- This part carries the protection board above the cells of an e-bike battery and takes the pull on its leads: 50 N, straight up.
- Datum: centre of the board bay in plan, x across the width, y toward the back.
- It slides in from one side, into grooves 1.2 mm high in two plastic holders. The groove floors are 64.9 mm apart and the ribs' inner faces 58.5 mm. The nine ribs on each side reach to x = ±36.8 mm.
- The 70 x 56 mm circuit board is glued on top, centred. Its underside is flat.
- Three leads lie side by side on the board, centred at x = 11, y = 4.5 mm. A nylon tie, 3.6 x 1.2 mm, holds them down. Its two strands pass through the board 13 mm apart.
- Wires rise past both sides. The thickest, on the right, bend in over the board and come as close as x = 37 mm at this height.
- Paper-covered cells lie 2 mm below. It must insulate.
- Yearly need: 30,000.

A lead's pull ends in this plate, so it has to be stiff, strong and insulating at once. Glass-epoxy G10 is all three, and a 1 mm sheet slides easily in a 1.2 mm groove.

The plate is 64.5 mm deep, so it has 0.4 mm of play between the groove floors and still sits at least 2.8 mm deep in the ribs on each side. Its 73 mm width reaches all nine ribs and ends at x = 36.5 mm, just short of the thick wires.

Two 4 mm holes, 13 mm apart, let the tie wrap under the plate, so the pull does not hang on the board's glue. The tie measures 3.8 mm corner to corner, so it just passes.

At the holes 65 mm of width is left. With 50 N at mid-span the stress is (50 x 58.5 / 4) / (65 x 1² / 6) = 68 MPa, averaged across the width. That is low for this laminate.

A plain rectangle can be sheared from sheet and drilled, without a tool of its own.

CAD program (FreeCAD, mm):

```python
"""Partition."""

import FreeCAD as App
import Part
from FreeCAD import Vector

LAMINATE = 0.5
PARTITION = (73, 64.5, 1)
CABLE_D = 4
LEAD_PITCH = 3.9
TIE_AT = (11, 4.5)
TIE_T = 1.2
TIE_HOLE = 4
TIE_SPAN = 2 * LEAD_PITCH + CABLE_D


def laminate(length, width, thickness=LAMINATE):
    return Part.makeBox(length, width, thickness, Vector(-length / 2, -width / 2, 0))


plate = laminate(*PARTITION)

x, y = TIE_AT
holes = [
    Part.makeCylinder(TIE_HOLE / 2, PARTITION[2] + 2, Vector(x + dx, y, -1))
    for dx in (-(TIE_SPAN + TIE_T) / 2, (TIE_SPAN + TIE_T) / 2)
]

result = plate.cut(holes)
Part.show(result)
```
